- Closes the service opening in the bow of a plastic rescue board, and carries the electronics under it.
- Datum: the middle of the opening, on the hull's flat top. x is fore and aft, y across.
- Opening: 148 mm in x, 232 mm in y, corners of 36 mm radius.
- Fourteen M4 rivet nuts surround it, at (±87, 0), (±87, ±57), (±78, ±114) and (±25, ±129). Their heads are 10 mm wide and 2 mm high, and a sponge gasket is squeezed down to that height.
- An electronics tray hangs on four M4 standoffs at (±60, ±72), each with a stud 6 mm long.
- The hull is HDPE, in sun and in cold water. It grows and shrinks; the nuts move with it.
- Water pressure at 1 m depth: 10 kPa.
- Ropes and clothing must not catch on it.
- 500 a year.

Fourteen screws in close holes, up to 276 mm apart, leave no room for a cover that grows differently from the hull. HDPE like the hull's moves with it. At 500 a year a flat piece is milled from sheet, on both sides, and needs no mould.

The plate is 204 x 282 mm, with corners of 50 mm radius. It laps the opening by 25 mm or more, enough for gasket and nuts. At 8 mm thick, 10 kPa bows it by about 2 mm if its edge only rests on the nuts' heads.

The screws pass holes of 4.5 mm and sit in counterbores 8 mm wide and 4.5 mm deep, so their 4 mm heads lie below the face. The upper edge is rounded by 2 mm, so that ropes slide over it.

Underneath are four blind holes, 5 mm wide and 6.6 mm deep, for threaded inserts that take the standoffs. They leave 1.4 mm of plate above them, so the tray's fixings open no way for water.

The part in CadQuery (millimetres):

```python
"""Hatch. z = 0 is its underside, 2 above the hull's flat top; z points up."""

import cadquery as cq

SIDES = (1, -1)  # port, starboard
CLEARANCE = {3: 3.4, 4: 4.5, 5: 5.5, 6: 6.6}  # ISO 273, medium
HATCH_L = 204
HATCH_W = 282
HATCH_R = 50
HATCH_T = 8
HATCH_EDGE = 2
HATCH_SCREWS = [(a * x, b * y) for x, y in ((87, 57), (78, 114), (25, 129)) for a in SIDES for b in SIDES] + [(a * 87, 0) for a in SIDES]
HATCH_CBORE = (8, 4.5)
HANGERS = [(a * 60, b * 72) for a in SIDES for b in SIDES]
HANGER_SEAT = 6.6


hatch = (
    cq.Workplane("XY")
    .rect(HATCH_L, HATCH_W)
    .extrude(HATCH_T)
    .edges("|Z")
    .fillet(HATCH_R)
    .faces(">Z")
    .edges()
    .fillet(HATCH_EDGE)
    .faces(">Z")
    .workplane(origin=(0, 0, HATCH_T))
    .pushPoints(HATCH_SCREWS)
    .cboreHole(CLEARANCE[4], *HATCH_CBORE)
)

# seats of the tray's inserts
seats = cq.Workplane("XY").pushPoints(HANGERS).circle(2.5).extrude(HANGER_SEAT)

result = hatch.cut(seats)
```
